Service access to the wiring of a launcher column is through its right side, and driving rain must be kept out of the front corner there. In mm from the column's tilt pivot (y rearward, z up), the opening runs from a front wall at y -107 to a back wall at y 92, from a cradle at z 16 up to a roof that rises from z 298 in front to 324 behind, with a heel that slopes from (14, 16) to (92, 85); M4 threads stand at y -93, z 40, 88, 218 and 276, and at y 78, z 115, 165, 245 and 294, and an M12 cable gland, IP68, sits at (-10, 38), with a cable that rises from the deck close by and comes down to it from above. Round canister sockets stand out of the front wall, their sides 15 mm in from the column's right face; sixty columns are built a year.

This side comes off for service, so it is screwed on and light: 2 mm 5052-H32, laser cut with one fold, and powder coated.

The sheet follows the column's outline. It starts at z 19, 3 mm above the cradle, so that it doesn't scrape there.

Rain driven from ahead would find the joint at the front corner. I fold the front edge round it into a lip 12 mm deep, measured over the sheet. The lip stands 2 mm ahead of the front wall and covers 10 mm of it, which leaves 5 mm to the sockets. At the front the sheet also rises 4 mm above the roof, so the upper end of the joint is covered too.

Eight 4.5 mm holes take the M4 screws. The gland's hole is 12.4 mm, low down, near the place where the cable leaves the deck. Since the cable comes down to it, water runs along the cable to the gland, and the gland's seal has to keep it out.

The model, in build123d:

```python
"""Lipped cover, drawn flat: x and y here are the column's y and z from its tilt pivot, and z runs from the sheet's outer face in toward the column."""

import math
from math import sin, tan
from build123d import *

GLAND_HOLE = 12.4
CRADLE_TOP = 16
CRADLE_LIP = 14
COLUMN_FLANGE = 24
COLUMN_COVER_T = 2
COLUMN_FRONT, COLUMN_BACK, COLUMN_TOP, COLUMN_RIDGE, COLUMN_HEEL = -107, 92, 298, 324, 85
COLUMN_LINE = [(CRADLE_LIP, CRADLE_TOP), (COLUMN_BACK, COLUMN_HEEL), (COLUMN_BACK, COLUMN_RIDGE), (COLUMN_FRONT + COLUMN_FLANGE + 2, COLUMN_TOP), (COLUMN_FRONT, COLUMN_TOP)]
COLUMN_SCREW_IN, FRONT_SCREWS, BACK_SCREWS = 14, [40, 88, 218, 276], [115, 165, 245, 294]
COLUMN_SCREWS = [(COLUMN_FRONT + COLUMN_SCREW_IN, z) for z in FRONT_SCREWS] + [(COLUMN_BACK - COLUMN_SCREW_IN, z) for z in BACK_SCREWS]
COLUMN_GLAND = (-10, 38)
COVER_FOOT, COVER_LIP, COVER_PROUD = CRADLE_TOP + 3, 12, 4  # the right cover is folded round the front corner, and stands above the roof there
CLEAR = {3: 3.4, 4: 4.5, 5: 5.5, 6: 6.6, 8: 9, 10: 11}


def outline(points, radius=0):
    """A face through (x, y) or (x, y, corner radius)."""
    spots, ends = [Vector(*p[:2]) for p in points], []
    for k, here in enumerate(spots):
        r = points[k][2] if len(points[k]) > 2 else radius
        back, on = (spots[k - 1] - here).normalized(), (spots[(k + 1) % len(spots)] - here).normalized()
        half = math.acos(max(-1, back.dot(on))) / 2
        ends.append((here + back * r / tan(half), here + (back + on).normalized() * (r / sin(half) - r), here + on * r / tan(half)) if r else (here, None, here))
    edges = []
    for k, (first, middle, last) in enumerate(ends):
        if middle is not None:
            edges.append(Edge.make_three_point_arc(first, middle, last))
        if (ends[(k + 1) % len(ends)][0] - last).length > 1e-6:
            edges.append(Edge.make_line(last, ends[(k + 1) % len(ends)][0]))
    face = Face(Wire(edges))
    return face if face.normal_at().Z > 0 else -face


def fold(plane, a, b, t, radius=None):
    """Adds a square bend along a to b of the sheet that lies on the plane, and gives the outer face of the flange, left of that edge."""
    start, end, up = plane.from_local_coords(a), plane.from_local_coords(b), plane.z_dir
    along, outer = (end - start).normalized(), t + (radius or t)
    revolve(Face(Wire.make_polygon([start, end, end + up * t, start + up * t])), Axis(start + up * outer, along), 90)
    return Plane(start + (up + up.cross(along)) * outer, x_dir=along, z_dir=along.cross(up))


def wall(plane, a, b, t, height, past=0.0):
    """Adds a plain flange of that outside height, which runs past its bend by that much at both ends; here it ends flush."""
    face, length = fold(plane, a, b, t), math.dist(a, b)
    extrude(face * outline([(-past, 0), (length + past, 0), (length + past, height - 2 * t, 1), (-past, height - 2 * t, 1)]), t)


def cover_sheet(*front):
    """A side of the column, closed by these corners from the ridge forward and down."""
    with BuildPart() as cover:
        with BuildSketch():
            add(outline([(CRADLE_LIP + 4, COVER_FOOT), *COLUMN_LINE[1:3], *front], 3))
            with Locations(COLUMN_SCREWS):
                Circle(CLEAR[4] / 2, mode=Mode.SUBTRACT)
            with Locations(COLUMN_GLAND):
                Circle(GLAND_HOLE / 2, mode=Mode.SUBTRACT)
        extrude(amount=COLUMN_COVER_T)
    return cover.part


foot, top = (COLUMN_FRONT, COVER_FOOT), (COLUMN_FRONT, COLUMN_TOP + COVER_PROUD)
with BuildPart() as cover:
    add(cover_sheet((*top, 0), (*foot, 0)))
    wall(Plane.XY, foot, top, COLUMN_COVER_T, COVER_LIP)

result = cover.part
```
